- Joins a lift carriage to the exchangeable pipetting head below it.
- Datum: head centre, floor underside; y to the rear.
- Two arms on top, x ±59.5, with M4 threads at y ±59.
- Piston plates, 110 x 85 mm with R6 corners, rise through.
- Two 8 mm guide rods stand at y ±51.
- The head slides in from the front, 1 mm below the floor, and stops with its rear face at y 47. Clamped, it sits 0.2 mm below.
- Four rubber rings, 16 mm outside, 3 mm cord, at x ±66, y -4.5 and 15.5, press on it, squeezed 0.7 mm.
- Four clamp blocks below: M4 screws from above at x ±81, y -38, -24, 35, 49.
- A shroud 184 mm wide stands on top, front at y -68.5.
- Loads from the head: 1000 N up, 500 N down.
- Screw heads pass at y 70.3.
- Wiped with 70 % ethanol.
- 300 a year.

Tip loading pushes the head up against this plate with 1000 N. The arms stand almost above the strip where the head bears, so the force has only a short way to go sideways and 6.35 mm of aluminium 6061-T6 is enough. It is milled, tumbled because hands reach around it, and anodised blue.

The opening is 111 x 86 mm and gives the piston plates 0.5 mm all round. Guide rods press into 7.97 mm bores, 4 mm from its edge. Two 4 mm pins at x ±40, y 49 stop the head's rear face at y 47.

The ring seats are 2.1 mm deep: 3 mm of cord, less 0.7 mm of squeeze and the 0.2 mm gap. The arm screws are countersunk from below because the head slides past only 1 mm under the front pair.

At 185 x 138.5 mm the floor reaches 0.5 mm beyond the shroud at front and sides, and its rear edge passes the column's screw heads with 0.8 mm to spare.

CAD program (CadQuery, mm):

```python
"""Carriage floor."""

import cadquery as cq

PRESS = 0.03
DOWEL_PRESS = 0.02
CLEARANCE = {3: 3.4, 4: 4.5, 5: 5.5, 6: 6.6}
SIDES = (-1, 1)
SLOT_X = 59.5
FLOOR_W, FLOOR_FRONT, FLOOR_BACK, FLOOR_T, FLOOR_R = 185, -69, 69.5, 6.35, 6
HEAD_W = 132
HEAD_D = 94
CAM_X = 75
CAM_L = 41
CLAMP_L = 32
CLAMPS_Y = [(CLAMP_L - HEAD_D) / 2 + k * (CLAMP_L + CAM_L) for k in (0, 1)]
CAM_Y = sum(CLAMPS_Y) / 2
CUSHION_D = 16
CUSHION_SEAT = 2.1
CUSHIONS = [(s * HEAD_W / 2, CAM_Y + y) for s in SIDES for y in (-10, 10)]
INNER_L, INNER_W, INNER_R = 110, 85, 6
ROD_Y = 51
ROD_D = 8
FLOOR_SCREWS = [(s * SLOT_X, y) for s in SIDES for y in (-59, 59)]
CLAMP_SCREWS = [(s * (CAM_X + 6), y + v) for s in SIDES for y in CLAMPS_Y for v in (-7, 7)]
HEAD_STOPS = [(s * 40, HEAD_D / 2 + 2) for s in SIDES]

opening = cq.Sketch().rect(INNER_L + 1, INNER_W + 1).vertices().fillet(INNER_R + 0.5)

floor = (
    cq.Workplane("XY", origin=(0, FLOOR_FRONT, 0))
    .box(FLOOR_W, FLOOR_BACK - FLOOR_FRONT, FLOOR_T, centered=(True, False, False))
    .edges("|Z and <Y")
    .fillet(FLOOR_R)
    .faces(">Z")
    .workplane(origin=(0, 0, FLOOR_T))
    .placeSketch(opening)
    .cutThruAll()  # the piston plates rise through it
    .pushPoints([(0, s * ROD_Y) for s in SIDES])
    .hole(ROD_D - PRESS)
    .pushPoints(HEAD_STOPS)
    .hole(4 - DOWEL_PRESS)
    .pushPoints(CLAMP_SCREWS)
    .hole(CLEARANCE[4])
)

# cushion seats in the underside
floor = floor.cut(cq.Workplane("XY").pushPoints(CUSHIONS).circle(CUSHION_D / 2).extrude(CUSHION_SEAT))

# floor screws, countersunk from below
floor = (
    floor.faces("<Z")
    .workplane(origin=(0, 0, 0))
    .pushPoints(FLOOR_SCREWS)
    .cskHole(CLEARANCE[4], 2 * 1.12 * 4, 90)
)

result = floor
```
